Keep splashed water and dirt from following a polished 20 mm steel rod into a bed actuator. The rod slides at up to 5.8 mm/s. Your seat is in the front face of an acetal bush: 25 mm across and 4 mm deep, with a ring groove 0.4 mm deep whose full-depth part lies 1.6 to 2.5 mm below the face. With the rod fully in, a ring of dimples in it begins 3.2 mm in front of the bush, and the sealing edge must not ride on them. The part should go in by hand, without tools or glue, and stay there. We need 100,000 a year.

TPU is elastic enough to seal and tough enough for a sliding lip, and it can be injection moulded in one shot. The lip leans outward, so it scrapes the rod as it comes in. As moulded, its edge is 0.25 mm per side smaller than the rod, and behind it the bore opens to 0.3 to 0.4 mm clear. The squeeze in the seat closes the bore by about 0.2 mm per side. So the edge grips by about 0.45 mm, and the bore behind it still clears a centred rod by 0.1 to 0.2 mm, which keeps the drag at one narrow line.

The lip stands 2 mm out of the bush and so stays 1.2 mm short of the dimples. It narrows to about 1.15 mm at the tip, to flex.

A bead round the outside snaps into the bush's groove. Near the face the body is 0.2 mm per side larger than its seat, so it is squeezed and seals there too. The mould parts at the bead, which keeps that flash away from the lip. But the bore narrows all the way to the lip, so its core draws out at the back and meets the front half of the mould right at the sealing edge. That joint must close tightly, and any flash there must be trimmed off before the wiper is fitted.

The model, in build123d:

```python
"""Wiper."""

from build123d import *

WIPER_D = 25
WIPER_OUT = 2
WIPER_IN = 4
WIPER_BEAD = 0.4
WIPER_CREST = -1.6
ROD_D = 20


def outline(points, plane=Plane.XZ, radius=0.0):
    """A closed polygon on a plane; on XZ it is the half section (r, z) of a round piece."""
    with BuildSketch(plane) as sketch:
        with BuildLine():
            Polyline(*points, close=True)
        make_face()
        if radius:
            fillet(sketch.vertices(), radius)
    return sketch.sketch


def wiper_bead(r):
    """Half section of the bead that keeps the wiper in the bush"""
    return [(r, 0.6 - WIPER_IN), (r + WIPER_BEAD, WIPER_CREST - 0.9), (r + WIPER_BEAD, WIPER_CREST), (r, WIPER_CREST + WIPER_BEAD)]


r, rod = WIPER_D / 2, ROD_D / 2
with BuildPart() as wiper:
    revolve(outline([(rod + 0.4, -WIPER_IN), (r - 0.3, -WIPER_IN), *wiper_bead(r + 0.2), (r + 0.2, 0), (rod + 0.9, WIPER_OUT), (rod - 0.25, WIPER_OUT), (rod + 0.3, 0)]))

result = wiper.part
```
